On top of the robot's pedestal sit two emergency stop buttons. Each needs a recess, so that a sleeve or a dangling cable doesn't trip it, yet an open hand still can.

The roof is 3 mm steel sheet with a 62 mm hole; call its upper face z = 0. The button is a standard 22 mm type for a 22.3 mm panel hole. Above its panel it is 27 mm tall with a 40 mm mushroom head, and it is released by turning. Behind the panel it takes a nut 27 mm across flats.

The head may stand at most 8 mm above the roof. The surround must be yellow. Allow for a blow of 250 N from a hand, and for wiping with alcohol. We build 100 a year.

A hundred a year doesn't pay for a mould, and a deep thin cup is awkward in sheet, so it is sintered in PA12 and painted yellow.

The floor lies 22 mm below the roof, which leaves 5 mm of the 27 mm button standing proud: an open hand finds it, a cable slides past. The inside widens from 53.7 mm at the floor to 57.7 mm at the top. That gives about 8 mm round the 40 mm head for fingertips to turn it.

The collar is 61.7 mm across, 0.3 mm under the hole, and is bonded in. A 68 mm rim lies on the sheet, so a blow presses the rim on the steel rather than shearing the glue: 250 N on about 610 mm² is 0.4 MPa. The floor is 2.5 mm thick with the standard 22.3 mm hole, and the walls are about 2 mm.

The model, in CadQuery:

```python
"""Stop well."""

import cadquery as cq

STOP_DEPTH = 22
ROOF_T = 3
WELL_D, WELL_RIM_D = 62, 68  # the stop buttons on top stand in yellow wells

wall, floor = WELL_D / 2 - 0.15, -STOP_DEPTH - 2.5
well = (
    cq.Workplane("XZ")
    .polyline([
        (0, floor),
        (wall - 2, floor),
        (wall, -ROOF_T),
        (wall, 0),
        (WELL_RIM_D / 2, 0),
        (WELL_RIM_D / 2, 1.5),
        (wall - 2, 1.5),
        (wall - 4, -STOP_DEPTH),
        (0, -STOP_DEPTH),
    ])
    .close()
    .revolve(360, (0, 0, 0), (0, 1, 0))
    .faces("<Z")
    .workplane()
    .hole(22.3)  # IEC 60947-5-1 panel hole
)

result = well
```
